- This is the end cover on a robot's elbow. It shuts in a motor and the wiring that bends round the motor's end.
- Datum: the motor's axis and the housing's machined face. Angles start from the side where the wiring comes up.
- The motor is 130 mm square, with a flat toward 0°. It stands 56 mm out of the face. Its corners are cut back to 43 mm from the axis both ways. On a flat next to the one at 0°, a socket reaches 79 mm from the axis, 18 to 38 mm out from the face.
- The wiring, 21 mm thick, runs along the motor at 0° with its centre 87 mm from the axis. It turns into the axis and reaches 110 mm out from the face. A clamp on the motor holds it, 11 to 29 mm out from the face, and reaches 102 mm from the axis.
- The housing's face is at least 108 mm in radius, and 115 mm toward 0°. M5 threads lie at a 99 mm radius at 45°, 135°, 225° and 315°. The gasket is 0.8 mm thick when squeezed.
- Dust, splashes, knocks.
- 1,000 a year.

A round cover won't do. The wiring needs 98 mm of inner radius at 0°, and its clamp 102, but the screws sit at 99 mm on a face hardly larger. The motor shows the way out: its corners are cut back just where the screws lie.

So the cover has four lobes, one over each flat, with a flute between them at every screw. The lobe at 0° reaches 112 mm outside, the others 102. Inside a 5 mm wall the long one leaves the wiring several millimetres, and its clamp nearly 5. The end lies 140 mm off the face and carries a low, flat pad. Inside it the bend has about 25 mm to spare.

It is an A356 sand casting on a core. The lobes narrow toward the closed end, so the pattern draws, and the end is well rounded.

The flange follows the housing: 108 mm in radius, drawn out to 115 under the long lobe. Its rim is faced, and a 46 mm cutter sinks a flat seat for each screw.

CAD program (CadQuery, mm):

```python
"""Motor 3 cover. The motor's axis is the y axis. The housing's face lies at y = -116, and the cover closes toward -y.
The brief's 0° lies at 157° here, from +x toward +z."""

import math
import cadquery as cq

STOCK = 3
COVER_WALL = 5
COVER_FLANGE = 8
SEAT_SKIN = 1.5
CLEARANCE = {3: 3.4, 4: 4.5, 5: 5.5, 6: 6.6, 8: 9, 10: 11, 12: 13.5, 16: 18, 20: 22}
GASKET_GAP = 0.8


def sin(angle):
    return math.sin(math.radians(angle))


def cos(angle):
    return math.cos(math.radians(angle))


def polar(radius, angle):
    return (radius * cos(angle), radius * sin(angle))


def mirrored(corners):
    """Closes half an outline by its mirror image in v."""
    return (*corners, *((u, -v, radius) for u, v, radius in reversed(corners)))


ELBOW_HALF = 116
COVER_3_END = -256
LOBE_ANGLE, COVER_3_FLANGE = 157, (115, 108)
COVER_3 = ((STOCK - ELBOW_HALF, 112, 102, 40, 84), (-180, 110, 88, 37, 76), (COVER_3_END + 11, 107, 69, 28, 66))
COVER_3_SEAT = -ELBOW_HALF - COVER_FLANGE


def lobe_plane(level):
    """A workplane that faces -y, with its x axis along the long lobe."""
    return cq.Workplane(cq.Plane(origin=(0, level, 0), xDir=(cos(LOBE_ANGLE), 0, sin(LOBE_ANGLE)), normal=(0, -1, 0)))


def outline(corners, level, wall=0):
    """A closed outline of lines and corner arcs through (u, v, radius) corners; with a wall, that far inside it."""
    arcs = []
    for k, (u, v, radius) in enumerate(corners):
        p = cq.Vector(u, v)
        a, b = ((cq.Vector(*q[:2]) - p).normalized() for q in (corners[k - 1], corners[(k + 1) % len(corners)]))
        half, inward = a.getAngle(b) / 2, (a + b).normalized()
        centre = p + inward * (radius / math.sin(half))
        reach = radius / math.tan(half)
        convex = a.cross(b).z < 0
        share = 1 - (wall if convex else -wall) / radius
        arcs.append([centre + (q - centre) * share for q in (p + a * reach, centre - inward * radius, p + b * reach)])

    path = lobe_plane(level).moveTo(arcs[-1][2].x, arcs[-1][2].y)
    for start, middle, end in arcs:
        path = path.lineTo(start.x, start.y).threePointArc((middle.x, middle.y), (end.x, end.y))
    return path.close()


def lobed(level, long, short, half, flute, wall=0):
    """A section of the cover of motor 3; with a wall, that far inside it."""
    flutes = [(*polar(flute, angle), 12) for angle in (45, 135)]
    corners = mirrored(((long, half - 4, 18), flutes[0], (half, short, 18), (-half, short, 18), flutes[1], (-short, half, 18)))
    return outline(corners, level, wall).val()


def cover_3_outline(long, r):
    """Round, and drawn out under the long lobe."""
    return mirrored(((long, (r - long * cos(45)) / sin(45), 60), *((*polar(r / cos(22.5), angle), r - 4) for angle in (67.5, 112.5, 157.5))))


def motor_3_dome(wall=0):
    y, *tip = COVER_3[-1]
    radius = y - COVER_3_END - wall
    body = cq.Solid.makeLoft([lobed(*row, wall) for row in COVER_3])
    end = cq.Solid.makeLoft(
        [lobed(y - radius * sin(a) / sin(70), *tip, wall + radius * (1 - cos(a) + 0.2 * sin(a))) for a in (0, 35, 70)]
    )
    return cq.Workplane(obj=body).union(cq.Workplane(obj=end))


def motor_3_cover_skin():
    flange_start = STOCK - ELBOW_HALF
    flange = outline(cover_3_outline(*COVER_3_FLANGE), flange_start).extrude(flange_start - COVER_3_SEAT + SEAT_SKIN, taper=3)
    pad = (
        cq.Workplane("XZ", origin=(0, COVER_3_END + 1, 0))
        .placeSketch(cq.Sketch().rect(42, 36).vertices().fillet(6))
        .extrude(3.5, taper=20)
    )
    return motor_3_dome().union(flange).union(pad)


def motor_3_cover_room():
    return motor_3_dome(COVER_WALL)


rim = cq.Workplane("XZ", origin=(0, -ELBOW_HALF - GASKET_GAP, 0)).circle(250 / 2).extrude(-(STOCK + 2))
screw_seats = lobe_plane(COVER_3_SEAT).polarArray(116, 45, 360, 4).circle(46 / 2).extrude(SEAT_SKIN + 1)
screw_holes = lobe_plane(-ELBOW_HALF).polarArray(99, 45, 360, 4).circle(CLEARANCE[5] / 2).extrude(COVER_FLANGE + 1)

result = (
    motor_3_cover_skin()
    .cut(motor_3_cover_room())
    .cut(rim)
    .cut(screw_seats)
    .cut(screw_holes)
)
```
